Cover for the left arm of a gimbal's yoke, over the idle end of the tilt axis. It hides screw heads and keeps grass and fingers off them.

Datum: where the tilt and roll axes cross. x points out to the left, y back, z up, in mm.
- The yoke is 3 thick and 24 high. Its outer face is at x = 38 from y = −7.5 to 19, then runs inward at 45° to a back face at y = 41.
- On that face: four M2 cap heads, 2 high, on a 13 circle round the tilt axis, and one more at y = 11.5.
- For the cover: M2 threads through the yoke at z = ±9.3 on the tilt axis, for M2 × 5 cap screws. They must not come through inside.
- The camera ball turns inside x = 34. A motor housing, 34 across on the roll axis, starts at y = 41.5 and turns against the yoke.

It gets the odd knock. 200 a year.

The cover is a light shell with an awkward bend and needs few copies, so it is sintered in PA12 and painted.

A round cap, 31 across, encloses all five screw heads. It ends at x = 42.2, and its 1.2 end wall clears the heads by 1. From there a tail follows the yoke's bend, 27 high outside, and wraps over its top and bottom edges with 0.3 of room. It stops at y = 40.5, 1 short of the motor housing. The cap starts at x = 35, 1 clear of the ball.

Two bosses sit on the yoke. They leave 2.2 under the screw heads, so an M2 × 5 screw enters 2.8 of the 3 mm yoke and stays inside it. The heads sink flush.

The tail stands 2.8 off the yoke and would flex if it were knocked. Two ribs, 1.2 thick, bridge that gap between y = 24 and 36 and pass the blow to the metal.

The part in build123d (millimetres):

```python
"""Left cover. It is drawn for the right arm and mirrored at the end, so it lies at negative x, where the brief counts x as positive."""

import math
from build123d import *

PRINTED_M2 = 2.5
SNUG = 0.3
WALL = 1.2
CUP_D = 34
TAIL_RIBS_Y, TAIL_RIBS_Z = (24, 36), 9
ROLL_FACE = 41
YOKE_IN = 35
YOKE_T = 3
YOKE_H = 24
YOKE_DIAGONAL = 53
YOKE_TAPS = 18.6
SIDE_CAP_D, SIDE_CAP_X, SIDE_CAP_WALL, SIDE_CAP_ROOM = 31, {-1: 42.2, 1: 44.5}, 1.2, 2.8
COVER_FLOOR = 2.6  # under the screw heads of the right arm's cover, which has a motor behind it
SIDE_CAP_FLOOR = {-1: 2.2, 1: COVER_FLOOR}  # the left cover is lower and has no motor behind it
BASE = (Align.CENTER, Align.CENTER, Align.MIN)


def corner(a, b, c, radius):
    """Start, middle and end of the arc that rounds the corner b."""
    u, v = (b - a).normalized(), (c - b).normalized()
    half = math.radians(u.get_angle(v)) / 2
    reach = radius * math.tan(half)
    return b - u * reach, b + (v - u).normalized() * radius * (1 / math.cos(half) - 1), b + v * reach


def rounded(corners, plane=Plane.XY):
    """A sketch through corners (x, y) or (x, y, radius)."""
    spots = [Vector(c[0], c[1]) for c in corners]
    turns = [corner(spots[k - 1], spots[k], spots[(k + 1) % len(spots)], c[2]) if len(c) > 2 and c[2] else (spots[k],)
             for k, c in enumerate(corners)]
    with BuildSketch(plane) as sketch:
        with BuildLine():
            for k, turn in enumerate(turns):
                Line(turns[k - 1][-1], turn[0])
                if len(turn) == 3:
                    ThreePointArc(*turn)
        make_face()
    return sketch.sketch


def yoke_line(out):
    """The knee of the yoke's right arm and the line x + y of its diagonal, out from its inner face."""
    diagonal = YOKE_DIAGONAL + out * math.sqrt(2)
    return (YOKE_IN + out, diagonal - YOKE_IN - out, 8 + out), diagonal


side = -1

end, face, stop = SIDE_CAP_X[side], YOKE_IN + YOKE_T, ROLL_FACE - 0.5
with BuildPart() as cover:
    with BuildSketch(Plane.YZ.offset(YOKE_IN)):
        Circle(SIDE_CAP_D / 2)
    extrude(amount=end - YOKE_IN)
    chamfer(cover.edges().group_by(Axis.X)[-1], 0.8)
    for wall, mode in ((SIDE_CAP_WALL, Mode.ADD), (0, Mode.SUBTRACT)):
        (knee, diagonal), (inner, inner_diagonal) = yoke_line(YOKE_T + SIDE_CAP_ROOM + wall), yoke_line(0 if wall else -1)
        last = stop if wall else stop + 1
        tail = rounded([(inner[0], 0), (knee[0], 0), knee, (diagonal - last, last), (CUP_D / 2 - 0.5, last),
                        (CUP_D / 2 - 0.5, inner_diagonal - CUP_D / 2 + 0.5), inner])
        extrude(tail, YOKE_H / 2 + SNUG + wall, both=True, mode=mode)
    with BuildSketch(Plane.YZ.offset(YOKE_IN)):
        Circle(SIDE_CAP_D / 2 - SIDE_CAP_WALL + 0.1)
    extrude(amount=end - YOKE_IN - SIDE_CAP_WALL, mode=Mode.SUBTRACT)
    (_, foot), (_, root), (near, far) = yoke_line(YOKE_T), yoke_line(YOKE_T + SIDE_CAP_ROOM + SIDE_CAP_WALL / 2), TAIL_RIBS_Y
    for z in (-TAIL_RIBS_Z, TAIL_RIBS_Z):  # ribs that pass a knock on the tail to the yoke
        extrude(rounded([(foot - near, near), (root - near, near), (root - far, far), (foot - far, far)], Plane.XY.offset(z)), WALL / 2, both=True)
    with Locations(Plane.YZ.offset(face)):
        with GridLocations(0, YOKE_TAPS, 1, 2):
            Cylinder(3.2, end - face - 0.5, align=BASE)
            with Locations((0, 0, end - face)):
                CounterBoreHole(PRINTED_M2 / 2, 2.2, end - face - SIDE_CAP_FLOOR[side], end - face)
    if side < 0:
        mirror(about=Plane.YZ, mode=Mode.REPLACE)

result = cover.part
```
